Two of these close the ends of a hand-driven torch slide, so 120 are needed a year. Seen along the lead screw, whose axis is the datum, two 20 mm guide rods lie at y = ±42, with M8 threads in their ends. The screw's 12 mm journal runs in a ball bearing of 28 mm outside diameter and 8 mm width. A back plate, 12 mm thick and 138 mm wide, ends against the part at x = 26 to 38. A thin dust cover closes the opposite side at x = -25. Turning the handwheel hard puts 1.5 kN of thrust on the bearing, outward. A handwheel turns just outside one end, so nothing may project there.

Parallel rods and a centred screw are what this piece has to guarantee. It is milled from S235, and both rod seats and the bearing seat are bored in one set-up.

The block is 138 mm wide to match the back plate, 69 mm deep and 20 mm thick. Rod seats 5 mm deep locate the rods, and M8 screws from outside pull them in. With 9 mm counterbores, 6 mm of steel remains between head and rod.

The bearing sits 8 mm deep, flush with the inner face. Behind it a 21 mm hole passes the journal and leaves a shoulder that carries 1.5 kN at under 6 MPa.

Two M6 screws, also sunk, enter the end of the back plate at x = 32, so the outer face is clear for the handwheel. Two M4 threads in the edge hold the cover.

CAD program (CadQuery, mm):

```python
"""Arm end."""

import cadquery as cq

PITCH = {3: 0.5, 4: 0.7, 5: 0.8, 6: 1, 8: 1.25, 10: 1.5, 12: 1.75, 16: 2}  # ISO metric coarse
TAP_DRILL = {3: 2.5, 4: 3.3, 5: 4.2, 6: 5, 8: 6.8, 10: 8.5, 12: 10.2, 16: 14}
CLEARANCE = {3: 3.4, 4: 4.5, 5: 5.5, 6: 6.6, 8: 9, 10: 11, 12: 13.5, 16: 17.5}  # ISO 273 medium
COUNTERBORE = {5: 10, 6: 11, 8: 15, 10: 18, 12: 20}  # DIN 974, each 1 deeper than the thread's size
PLATE = 20

BEARING_FIT = 0.02
ROD_D, ROD_SPAN, ROD_SEAT = 20, 84, 5
SCREW_BEARING = (12, 28, 8)
COVER_SCREW_SPAN = 20
ARM_H = 138
ARM_END_X = (-25, 44)
ARM_END_SCREWS = [(32, -20), (32, 20)]
RODS = [(0, -ROD_SPAN / 2), (0, ROD_SPAN / 2)]
COVER_SCREWS = [(-COVER_SCREW_SPAN, 0), (COVER_SCREW_SPAN, 0)]

TOP = cq.Plane(origin=(0, 0, 0), xDir=(1, 0, 0), normal=(0, 0, 1))
BOTTOM = cq.Plane(origin=(0, 0, -PLATE), xDir=(1, 0, 0), normal=(0, 0, -1))
LEFT = cq.Plane(origin=(ARM_END_X[0], 0, -PLATE / 2), xDir=(0, 1, 0), normal=(-1, 0, 0))


def make_arm_end():
    end = cq.Workplane("XY", origin=(ARM_END_X[0], -ARM_H / 2, -PLATE)).box(
        ARM_END_X[1] - ARM_END_X[0], ARM_H, PLATE, centered=False
    )

    # Seats for the two guide rods and the screw bearing
    end = (
        end.copyWorkplane(cq.Workplane(TOP))
        .pushPoints(RODS)
        .hole(ROD_D + 0.02, ROD_SEAT)
        .pushPoints([(0, 0)])
        .cboreHole(21, SCREW_BEARING[1] - BEARING_FIT, SCREW_BEARING[2])
    )

    # Counterbored screw holes from below
    end = (
        end.copyWorkplane(cq.Workplane(BOTTOM))
        .pushPoints(RODS)
        .cboreHole(CLEARANCE[8], COUNTERBORE[8], 8 + 1)
        .pushPoints(ARM_END_SCREWS)
        .cboreHole(CLEARANCE[6], COUNTERBORE[6], 6 + 1)
    )

    # Blind tapped holes for the cover screws
    return (
        end.copyWorkplane(cq.Workplane(LEFT))
        .pushPoints(COVER_SCREWS)
        .hole(4, 9)
        .pushPoints(COVER_SCREWS)
        .hole(TAP_DRILL[4], 9 + round(3 * PITCH[4]))
    )


result = make_arm_end()
```
